The front head joins an actuator's motor housing to the welding gun and holds the rod's nose bearing. Datum: the housing's front face and the axis.

- Housing: 111.3 mm square, corner radius 8, bore 102 mm, O-ring 98 x 2. A 3 mm pin, 7 mm into the head, at (21, -51).
- Four M8 tie rods at ±45, ±45, 8 kN each, with sleeve nuts: shank 11.6 mm, 18 x 9 mm over head and washer, all behind the front face.
- Nose bearing: 46 mm diameter, 30 mm long; its 74 mm flange seats 3 mm ahead of the datum, with four M4 at 45° and a 3 mm pin at the bottom, radius 32.5.
- In front, in a 50 mm bore: wiper 3.5 mm, scraper flange 2 mm, pilot ring spigot 2 mm. Ring screws: six M3, radius 33.5, from 30°.
- Gun: four M8 on a 100 mm circle, 18° from horizontal.
- Thrust 17.8 kN; 600 a year.

The head is square and cut from both ends, and 600 a year hardly pay for a casting tool, so I mill it from 6061-T6 bar.

The length adds up from the front pieces. The bearing ends at 33 mm, 0.5 mm is left free, and the wiper, scraper and pilot spigot take 7.5 mm: 41 mm in all. The 50 mm bore also centres the pilot ring, which locates the actuator in the gun.

At the rear, a 101.9 mm spigot 8 mm long enters the housing and carries the O-ring. Its 94 mm cavity lets the bearing flange in from behind.

Corner notches 11 mm deep leave 30 mm of metal under the tie rods' nuts and put their heads 2 mm below the gun's face. They start 35 mm from the centre lines, which clears the washers by 1 mm.

The gun's threads are 16.5 mm deep, which gives each about π x 8 x 16.5 / 2 = 207 mm² in shear. The thrust brings 17.8 / 4 = 4.45 kN to each, but tightening brings more: an 8.8 screw at 25 N m pulls about 25 / (0.2 x 0.008) = 15,600 N. Even if both add up in full, to 20.1 kN, the aluminium sees 97 MPa, under half of the 205 MPa or so at which 6061-T6 shears.

The model, in FreeCAD:

```python
"""Smooth head."""

import math

import FreeCAD as App
import Part
from FreeCAD import Vector


def ring(radius, angles):
    return [(radius * math.cos(math.radians(a)), radius * math.sin(math.radians(a))) for a in angles]


def corners(x, y, centre=(0, 0)):
    return [(centre[0] + i * x, centre[1] + j * y) for i, j in ((1, 1), (-1, 1), (-1, -1), (1, -1))]


WIDTH = 111.3
HALF = WIDTH / 2
EDGE = 0.5  # edge break and lead-in
PITCH = {3: 0.5, 4: 0.7, 5: 0.8, 6: 1, 8: 1.25, 12: 1}
PLAY = 0.05  # taken off the spigot on each side
TIE = 8
CLOCK_D = 3
CLOCK_IN = 7
STATOR_D = 102
SPIGOT_D, SPIGOT_L, SPIGOT_LEAD = STATOR_D - 2 * PLAY, 8, 0.8
SEAL_ROOT = 98.8
SEAL_FROM = 2.5
SEAL_W = 2.7
HEAD_CAVITY_D = 94
NOTCH_R = 8.5
SMOOTH_R = 8
SMOOTH_JOINT = -25
SMOOTH_HOUSING_L = 303
SMOOTH_HEAD_L = 41
SMOOTH_HEAD_AT = SMOOTH_JOINT + SMOOTH_HOUSING_L
SMOOTH_FACE = SMOOTH_HEAD_AT + SMOOTH_HEAD_L
SMOOTH_TIES = corners(45, 45)
SMOOTH_CLOCK = (21, -51)
SMOOTH_NOTCH, SMOOTH_FLANGE = 35, 30
SLEEVE_NUT_HOLE = 12
SMOOTH_MOUNTS, SMOOTH_MOUNT_DEEP = ring(100 / 2, (18, 162, 198, 342)), 16.5  # M8 for the gun
BUSH_D = 46
BUSH_HOLES, BUSH_SCREW, BUSH_SCREW_DEEP, BUSH_CLOCK = ring(32.5, range(45, 360, 90)), 4, 9, (0, -32.5)
ROUND_BUSH_AT = SMOOTH_HEAD_AT + 3
WIPER_D = 50
WIPER_T = 3.5
SCRAPER_FLANGE_T = 2
PILOT_SPIGOT_L = 2
PILOT_HOLES = ring(33.5, range(30, 360, 60))
PLATE_SCREW = 3
PLATE_SCREW_DEEP = 8.5

UP = Vector(0, 0, 1)
DOWN = Vector(0, 0, -1)


def rounded(x, y, z, side, radius, length):
    """A square block with rounded corners, centred on x, y and standing on z."""
    box = Part.makeBox(side, side, length, Vector(x - side / 2, y - side / 2, z))
    return box.makeFillet(radius, [e for e in box.Edges if e.BoundBox.ZLength > length / 2])


def tap_drill_depth(d, deep):
    return deep + 3 * PITCH[d]


def lead_in(d, at, way):
    return Part.makeCone(d / 2 + EDGE, d / 2, EDGE, at, way)


def drilled(d, deep, at, way):
    """A blind hole with the drill's point."""
    point = d / 2 / math.tan(math.radians(70))
    return [Part.makeCylinder(d / 2, deep, at, way),
            Part.makeCone(d / 2, 0, point, at + way * deep, way)]


def tapped(d, deep, at, way):
    """A blind tapped hole."""
    return [Part.makeCylinder(d / 2, deep, at, way)] + drilled(d - PITCH[d], tap_drill_depth(d, deep), at, way)


def dowel_hole(d, deep, at, way):
    """A blind reamed hole with its lead-in."""
    return drilled(d, deep, at, way) + [lead_in(d, at, way)]


def spigot():
    """The spigot with its O-ring groove that enters the motor housing from the face at z = 0."""
    r = SPIGOT_D / 2
    seal_to = SEAL_FROM + SEAL_W
    lead_from = SPIGOT_L - SPIGOT_LEAD
    return [Part.makeCylinder(r, SEAL_FROM, Vector(0, 0, 0), DOWN),
            Part.makeCylinder(SEAL_ROOT / 2, SEAL_W, Vector(0, 0, -SEAL_FROM), DOWN),
            Part.makeCylinder(r, lead_from - seal_to, Vector(0, 0, -seal_to), DOWN),
            Part.makeCone(r, r - SPIGOT_LEAD, SPIGOT_LEAD, Vector(0, 0, -lead_from), DOWN)]


def bore(d, z0, z1):
    """A bore from z0 to z1 with a lead-in at z0."""
    way = UP if z1 > z0 else DOWN
    at = Vector(0, 0, z0)
    return [Part.makeCylinder(d / 2, abs(z1 - z0), at, way), lead_in(d, at, way)]


PILOT_AT = SMOOTH_FACE - PILOT_SPIGOT_L
WIPER_DEEP = SCRAPER_FLANGE_T + WIPER_T

bush_z = ROUND_BUSH_AT - SMOOTH_HEAD_AT

block = rounded(0, 0, 0, WIDTH, SMOOTH_R, SMOOTH_HEAD_L)
notch_at = SMOOTH_NOTCH + HALF / 2
for x, y in corners(notch_at, notch_at):
    block = block.cut(rounded(x, y, SMOOTH_FLANGE, HALF, NOTCH_R, SMOOTH_HEAD_L))

# The outer edges of the front and rear faces
end_edges = [e for e in block.Edges
             if abs(e.CenterOfMass.z) < 0.001 or abs(e.CenterOfMass.z - SMOOTH_HEAD_L) < 0.001]
block = block.makeChamfer(EDGE, end_edges)

block = block.multiFuse(spigot()).removeSplitter()

for tool in (bore(HEAD_CAVITY_D, -SPIGOT_L, bush_z)
             + bore(BUSH_D, bush_z, SMOOTH_HEAD_L)
             + bore(WIPER_D, SMOOTH_HEAD_L, PILOT_AT - SMOOTH_HEAD_AT - WIPER_DEEP)):
    block = block.cut(tool)

holes = dowel_hole(CLOCK_D, CLOCK_IN, Vector(*SMOOTH_CLOCK, 0), UP)
holes += dowel_hole(CLOCK_D, CLOCK_IN, Vector(*BUSH_CLOCK, bush_z), UP)
for x, y in BUSH_HOLES:
    holes += tapped(BUSH_SCREW, BUSH_SCREW_DEEP, Vector(x, y, bush_z), UP)
for x, y in SMOOTH_TIES:
    holes.append(Part.makeCylinder(SLEEVE_NUT_HOLE / 2, SMOOTH_FLANGE, Vector(x, y, 0)))
for x, y in SMOOTH_MOUNTS:
    at = Vector(x, y, SMOOTH_HEAD_L)
    holes += tapped(TIE, SMOOTH_MOUNT_DEEP, at, DOWN)
    holes.append(lead_in(TIE, at, DOWN))
for x, y in PILOT_HOLES:
    holes += tapped(PLATE_SCREW, PLATE_SCREW_DEEP, Vector(x, y, SMOOTH_HEAD_L), DOWN)
for hole in holes:
    block = block.cut(hole)

result = block.removeSplitter()
Part.show(result)
```
